Main half of a plug-in optical transceiver's casing; it carries everything else. In mm, x runs rearward from the cage stop, z up from the lower face.
- Cage: section 13.55 x 8.55, 47.5 long; top open 11.9 wide from x 37; spring strip seated 0.09 deep to x 10.
- Two LC plugs: ports 4.69 square, y ±3.125, z 4.3, catches at x -7.
- Optics, same axes: groove 3.0 across, x 2.55 to 4.3, with a 1.0 O-ring.
- Retainer over the optics: 11.7 wide, x -1.1 to 3.5, underside z 6.7; behind x 2.55 it comes down to z 4.3 and completes the wall round them.
- Board: 11.6 wide, x 12 to 35.4, then a card edge 9.2 wide to x 44.3; underside z 5.3, notches R0.75 at x 30.5.
- Handle: 1.1 journals at x -7.55, z 8.73; turns 90°; detents at z 0.03.
- Release slide: 4.6 wide, underside z 8.4, with two 0.75 prongs at y ±1.93 that reach down to z 7.35; its 1.45 spring, z 7.65, reacts at x 0.2.
- Lid: seam z 6.9, nose 9.35; M1.6 x 2.5 screws at x -3.1, y ±4.45; tongues sloping 20° at x 35 to 36.
- 90 N through the lid; 200,000 yearly.

So many seats in one small piece, 200,000 times a year, call for die casting. I use nickel-plated zinc, which fills side walls of about 0.7 to 0.8 mm.

The body is an open trough, so board and optics go in from above. Ledges carry the board and two keys enter its notches. A front slide draws the ports with only 0.25° of draft: they are 4.77 mm at the mouth and 4.69 at the stop.

The wall behind the ports ends at the optical axes in half-round saddles. It is 0.95 mm thick, which leaves 0.8 mm of the groove for the 1.0 mm O-ring, a 20% squeeze.

The journal grooves are 1.25 mm wide and open upward. Rails beside the slide stop the handle at 90°. At the rear, 20° hooks hold the lid's tongues, so only the nose needs screws. Their holes are cored blind, 2.05 mm deep, because the ports lie right below; about 0.6 mm of metal remains.

CAD program (FreeCAD, mm):

```python
"""Body."""

import FreeCAD as App
import Part
from FreeCAD import Vector
from math import radians, tan

PLAY, GAP, DRAFT, EDGE_R, CORNER_R = 0.05, 0.1, 1, 0.2, 0.4
WIDTH, HEIGHT, LENGTH = 13.55, 8.55, 47.5
OPENING_X, OPENING_W = 36.8, 12.2
NOSE_X = -8.9
NOSE_W = 13.7
NECK_X = -5.7
NECK_W = 12.3
NOSE_LOW = -1.1
NOSE_SEAM = 9.35
BLOCK_X = -1.2
FLOOR = 0.9
SEAM = 6.9
INSIDE_W = 11.9
GUARD_X = 35.2
GUARD_RAKE = 0.5
GUARD_SLOPE = 3.3
GUARD_R = 1.5
HOOK_L = 1.0
HOOK_TOP = 7.9
HOOK_ANGLE = 20
TAIL_WALL, TAIL_FLOOR = 0.8, 1.3
POCKET_X, POCKET_PITCH, POCKET_L, POCKET_W, POCKET_R = 42.0, 5.4, 8.6, 4.85, 1.2
SCREW_X = -3.1
SCREW_Y = 4.45
PILOT_D = 1.45
PILOT_DEEP = 2.05
STEP_X = BLOCK_X + GAP
LC_PITCH = 6.25
LC_PORT = 4.69
AXIS_Z, CATCH_X, WINDOW_X, PORT_DRAFT, PORT_R, LEAD_IN = 4.3, -7.0, -2.5, 0.25, 0.3, 0.15
KEYWAY_W, PASSAGE_W, PASSAGE_Z, PASSAGE_H, LEVER_W = 3.4, 4.5, 0.75, 1.0, 2.6
BULKHEAD_X, BULKHEAD_T, SADDLE_D = 2.55, 0.95, 3.05
GROOVE_W = 1.75
FLANGE_D = 4.0
ROOF_Z, BULKHEAD_END = AXIS_Z + LC_PORT / 2 + PLAY, BULKHEAD_X + BULKHEAD_T
BOARD_T = 1.0
CARD_W = 9.2
BOARD_TOP = HEIGHT - 2.25
BOARD_Z = BOARD_TOP - BOARD_T
BOARD_W = 11.6
LEDGE_XS, LEDGE_L, LEDGE_W, KEY_X, KEY_R = (15.5, 34.2), 2.0, 0.6, 30.5, 0.65
PIVOT_X = -7.55
EYE_R = 1.45
CRANK_W = 6.1
CHEEK_T = 0.5
NOTCH_W = 7.0
BEARING_D = 1.25
CHEEK_H = 0.6
DIMPLE_Z, DIMPLE_D, DIMPLE_TIP, DIMPLE_H = -8.7, 0.95, 0.15, 0.25
PIVOT_Z, ARM_Y = NOSE_SEAM - BEARING_D / 2, NECK_W / 2 + GAP
SLIDER_W = 4.6
PRONG_W = 0.75
SLIDER_Z = 8.4
CREST_X = 1.45
CREST_Z = 8.15
CLIMB = 17.5
SPRING_Z = 7.65
BORE_D = 1.6
LUG_X, LUG_L, LUG_W = 0.2, 0.6, 1.1
PRONG_Y = (SLIDER_W - PRONG_W) / 2
KEEL_Z = CREST_Z - (CREST_X - STEP_X) * tan(radians(CLIMB))
BEND_R = 0.5
SEAT_X = 10.15
SEAT_DEEP = 0.09
RELIEF_X, RELIEF_DEEP = 2.4, 0.3
SIDES = (1, -1)
LEDGES = [(x, s * BOARD_W / 2) for x in LEDGE_XS for s in SIDES]

X_AXIS, Y_AXIS, Z_AXIS = Vector(1, 0, 0), Vector(0, 1, 0), Vector(0, 0, 1)


def block(x0, x1, width, z0, z1, y=0):
    """A box from x0 to x1 and from z0 to z1, centred on y."""
    return Part.makeBox(x1 - x0, width, z1 - z0, Vector(x0, y - width / 2, z0))


def plate(points, width):
    """A profile in x and z, extruded to a width that is centred on y = 0."""
    wire = Part.makePolygon([Vector(x, -width / 2, z) for x, z in points + points[:1]])
    return Part.Face(wire).extrude(Vector(0, width, 0))


def frustum(length, width, height, lean_x, lean_y):
    """A block that stands on the origin, with its ends and its sides leaning in by the given amounts."""
    x, y = length / 2, width / 2
    solid = Part.makeWedge(-x, 0, -y, lean_y - y, lean_x - x, x, height, y, y - lean_y, x - lean_x)
    return solid.rotated(Vector(), X_AXIS, 90)


def prism(length, width, height, taper=DRAFT, radius=0):
    """A drafted prism from a rectangle on the origin, up or down, with rounded corners if there is a radius."""
    rise = abs(height)
    lean = rise * tan(radians(taper))
    if radius:
        x, y = length / 2 - radius, width / 2 - radius
        solids = [frustum(length, 2 * y, rise, lean, 0), frustum(2 * x, width, rise, 0, lean)]
        for turn, (i, j) in enumerate([(1, 1), (-1, 1), (-1, -1), (1, -1)]):
            centre = Vector(i * x, j * y, 0)
            corner = Part.makeCone(radius, radius - lean, rise, centre, Z_AXIS, 90)
            solids.append(corner.rotated(centre, Z_AXIS, 90 * turn))
        solid = solids[0].multiFuse(solids[1:]).removeSplitter()
    else:
        solid = frustum(length, width, rise, lean, lean)
    return solid if height > 0 else solid.rotated(Vector(), X_AXIS, 180)


def pocket(x0, x1, width, mouth, floor, y=0):
    """A cored pocket from x0 to x1, centred on y, which narrows from its mouth to its floor."""
    return prism(x1 - x0, width, floor - mouth).translated(Vector((x0 + x1) / 2, y, mouth))


def slot(centre, across, reach, radius):
    """The face of an upright slot, whose arcs are centred at a reach below and above its centre."""
    side, rise, tip = across * radius, Vector(0, 0, reach), Vector(0, 0, reach + radius)
    a, b = centre - side - rise, centre + side - rise
    c, d = centre + side + rise, centre - side + rise
    curves = [
        Part.Arc(a, centre - tip, b),
        Part.LineSegment(b, c),
        Part.Arc(c, centre + tip, d),
        Part.LineSegment(d, a),
    ]
    return Part.Face(Part.Wire([curve.toShape() for curve in curves]))


def along(shape, axis):
    """The straight edges that run along an axis."""
    return [e for e in shape.Edges if isinstance(e.Curve, Part.Line) and abs(e.Curve.Direction.dot(axis)) > 0.999]


def level(part, z):
    """The largest flat face at a height."""
    faces = [
        f
        for f in part.Faces
        if isinstance(f.Surface, Part.Plane) and abs(f.Surface.Axis.z) > 0.999 and abs(f.CenterOfMass.z - z) < 0.001
    ]
    return max(faces, key=lambda f: f.Area)


def collar_seat():
    """The shallow band that the collar lies in, deeper where its fingers' tips dip; to be cut from both castings."""
    bands = []
    for length, deep in ((SEAT_X, SEAT_DEEP), (RELIEF_X, RELIEF_DEEP)):
        core = block(0, length, WIDTH - 2 * deep, deep, HEIGHT - deep)
        core = core.makeFillet(BEND_R, along(core, X_AXIS))
        bands.append(block(0, length, WIDTH + 1, -0.5, HEIGHT + 0.5).cut(core))
    return bands[0].fuse(bands[1]).removeSplitter()


def dimple_seat(s):
    """The seat for the cone on the bail's leaf, sunk in the nose's side below the journal."""
    return Part.makeCone(
        DIMPLE_D / 2,
        DIMPLE_TIP / 2,
        DIMPLE_H,
        Vector(PIVOT_X, s * (ARM_Y - PLAY), PIVOT_Z + DIMPLE_Z),
        Vector(0, -s, 0),
    )


def port_cores():
    """Both LC ports: lead-in, square for the plug's frame, keyway for its latch, passage for the latch's ears."""
    depth, y = BULKHEAD_X - NOSE_X, LC_PITCH / 2
    slope = tan(radians(PORT_DRAFT))
    mouth = LC_PORT - 2 * NOSE_X * slope
    keyway_w = KEYWAY_W + GAP
    square = prism(mouth, mouth, depth, PORT_DRAFT, PORT_R)
    keyway = prism(keyway_w, AXIS_Z - FLOOR, depth, PORT_DRAFT).translated(Vector(0, (FLOOR - AXIS_Z) / 2, 0))

    # the corners between square and keyway grow rounder with depth
    throat = Part.makeBox(keyway_w, PORT_R, depth - LEAD_IN, Vector(-keyway_w / 2, -mouth / 2, LEAD_IN))
    for s in SIDES:
        corner = Vector(s * keyway_w / 2, -mouth / 2, LEAD_IN)
        cone = Part.makeCone(LEAD_IN * slope, depth * slope, depth - LEAD_IN, corner, Z_AXIS)
        throat = throat.cut(cone.rotated(corner, Z_AXIS, -90))

    passage = prism(PASSAGE_W, PASSAGE_H, WINDOW_X - NOSE_X, PORT_DRAFT).translated(Vector(0, PASSAGE_Z - AXIS_Z, 0))
    lead_in = prism(mouth + LEAD_IN, mouth + 2 * LEAD_IN, 3 * LEAD_IN, 30).translated(Vector(-LEAD_IN / 2, 0, 0))
    port = square.multiFuse([keyway, throat, passage, lead_in]).removeSplitter()
    ports = port.fuse(port.mirror(Vector(-y, 0, 0), X_AXIS))
    ports.Placement = App.Placement(Vector(NOSE_X, y, AXIS_Z), App.Rotation(Vector(1, 1, 1), 120))
    return ports


# trough, with the guard walls beside the card and their sloping hooks
hook_end = (GUARD_X + HOOK_L, HOOK_TOP - HOOK_L * tan(radians(HOOK_ANGLE)))
body = plate([
    (0, 0), (LENGTH, 0), (LENGTH - GAP, HEIGHT - GUARD_SLOPE), (LENGTH - GUARD_SLOPE, HEIGHT),
    (GUARD_X + GUARD_RAKE, HEIGHT), (GUARD_X, HOOK_TOP), hook_end, (GUARD_X + HOOK_L, SEAM), (0, SEAM),
], WIDTH)
crest = Vector(LENGTH - GUARD_SLOPE, 0, HEIGHT)
body = body.makeFillet(GUARD_R, [min(body.Edges, key=lambda e: (e.CenterOfMass - crest).Length)])
flanks = [f for f in body.Faces if abs(abs(f.CenterOfMass.y) - WIDTH / 2) < 0.001]
body = body.makeFillet(EDGE_R, [
    e
    for f in flanks
    for e in f.Edges
    if e.CenterOfMass.z < GAP or e.CenterOfMass.z > SEAM and e.CenterOfMass.x > OPENING_X
])
body = body.cut(collar_seat())
body = body.cut(block(0, OPENING_X, OPENING_W, SEAM, HEIGHT))
body = body.cut(pocket(OPENING_X - GAP, LENGTH + 1, OPENING_W, HEIGHT, TAIL_FLOOR))
for s in SIDES:
    recess = prism(POCKET_L, POCKET_W, FLOOR - TAIL_FLOOR, 15, POCKET_R)
    body = body.cut(recess.translated(Vector(POCKET_X, s * POCKET_PITCH / 2, TAIL_FLOOR)))

# room for the board, with keys for its notches and ledges under it
room_x0, room_x1 = BULKHEAD_END - PLAY, OPENING_X - TAIL_WALL
room = prism(room_x1 - room_x0, INSIDE_W, FLOOR - SEAM, DRAFT, CORNER_R)
body = body.cut(room.translated(Vector((room_x0 + room_x1) / 2, 0, SEAM))).removeSplitter()
body = body.makeFillet(CORNER_R - GAP, level(body, FLOOR).Edges)
body = body.cut(pocket(GUARD_X, OPENING_X + 1, CARD_W + 3 * GAP, SEAM, BOARD_Z - 2 * GAP))
for x, y in LEDGES:
    ledge = prism(LEDGE_L, 2 * LEDGE_W, FLOOR - BOARD_Z, -DRAFT, CORNER_R)
    body = body.fuse(ledge.translated(Vector(x, y, BOARD_Z)))
for s in SIDES:
    body = body.fuse(Part.makeCone(KEY_R + GAP, KEY_R, BOARD_TOP - FLOOR, Vector(KEY_X, s * BOARD_W / 2, FLOOR)))

# nose
body = body.fuse(plate([
    (NECK_X, NOSE_LOW), (0, NOSE_LOW), (0, SEAM), (BLOCK_X, SEAM), (BLOCK_X - GAP, NOSE_SEAM), (NECK_X, NOSE_SEAM),
], NOSE_W))
body = body.fuse(block(NOSE_X, NECK_X, NECK_W, NOSE_LOW, NOSE_SEAM)).removeSplitter()
body = body.makeFillet(EDGE_R, along(level(body, NOSE_LOW), X_AXIS))

# LC ports with their catches
body = body.cut(port_cores())
for s in SIDES:
    y = s * LC_PITCH / 2
    body = body.cut(pocket(NOSE_X - 1, CATCH_X + 1, LEVER_W, NOSE_LOW, FLOOR, y))
    body = body.cut(pocket(CATCH_X, WINDOW_X, PASSAGE_W + GAP, NOSE_LOW, FLOOR, y))
    body = body.cut(pocket(BLOCK_X, BULKHEAD_X + GAP, LC_PORT + 2 * GAP, SEAM, AXIS_Z + FLANGE_D / 2, y))

# seat for the retainer, and saddles for the optics with a lead-in for their O-rings
body = body.cut(block(BLOCK_X, BULKHEAD_END + 1, INSIDE_W, ROOF_Z, SEAM))
body = body.cut(pocket(BULKHEAD_X - PLAY, BULKHEAD_END + 1, INSIDE_W - PLAY, ROOF_Z, AXIS_Z)).removeSplitter()
rim = max(along(level(body, AXIS_Z), Y_AXIS), key=lambda e: e.CenterOfMass.x)
body = body.makeChamfer(LEAD_IN, [rim])
for s in SIDES:
    body = body.cut(
        Part.makeCylinder(SADDLE_D / 2, GROOVE_W, Vector(BULKHEAD_X - GAP, s * LC_PITCH / 2, AXIS_Z), X_AXIS)
    )

# rails that guide the slider and stop the open bail, and room for the crank's cheeks and the prongs' keels
rail = PIVOT_Z + EYE_R
body = body.fuse(block(PIVOT_X + CHEEK_H, NECK_X - GAP, NOTCH_W - 2 * GAP, NOSE_SEAM, rail))
body = body.cut(pocket(NOSE_X - 1, 0, SLIDER_W + 2 * GAP + PLAY, rail, SLIDER_Z))
for s in SIDES:
    cheek_y = s * (CRANK_W - CHEEK_T - GAP) / 2
    body = body.cut(
        pocket(NOSE_X - 1, PIVOT_X + CHEEK_H, CHEEK_T + 3 * GAP, rail, PIVOT_Z - CHEEK_H - 2 * GAP, cheek_y)
    )
    body = body.cut(pocket(NECK_X + 2 * GAP, 0, PRONG_W + 2 * GAP, SLIDER_Z, KEEL_Z - PLAY, s * PRONG_Y))

# journal grooves, dimple seats, spring channel and blind screw holes
for s in SIDES:
    groove = slot(Vector(PIVOT_X, s * CRANK_W / 2, NOSE_SEAM), X_AXIS, NOSE_SEAM - PIVOT_Z, BEARING_D / 2)
    body = body.cut(groove.extrude(Vector(0, s * (NOSE_W - CRANK_W), 0)))
    body = body.cut(dimple_seat(s))
channel = slot(Vector(0, 0, SLIDER_Z), Y_AXIS, SLIDER_Z - SPRING_Z, BORE_D / 2)
body = body.cut(channel.extrude(Vector(NOSE_X, 0, 0)))
for s in SIDES:
    body = body.cut(
        Part.makeCone(
            PILOT_D / 2,
            PILOT_D / 2 - PILOT_DEEP * tan(radians(DRAFT)),
            PILOT_DEEP,
            Vector(SCREW_X, s * SCREW_Y, NOSE_SEAM),
            Vector(0, 0, -1),
        )
    )

# lug for the spring
lug = prism(LUG_L, LUG_W, SLIDER_Z - ROOF_Z, DRAFT / 2)
body = body.fuse(lug.translated(Vector(LUG_X + LUG_L / 2, 0, ROOF_Z)))

result = body.removeSplitter()
Part.show(result)
```
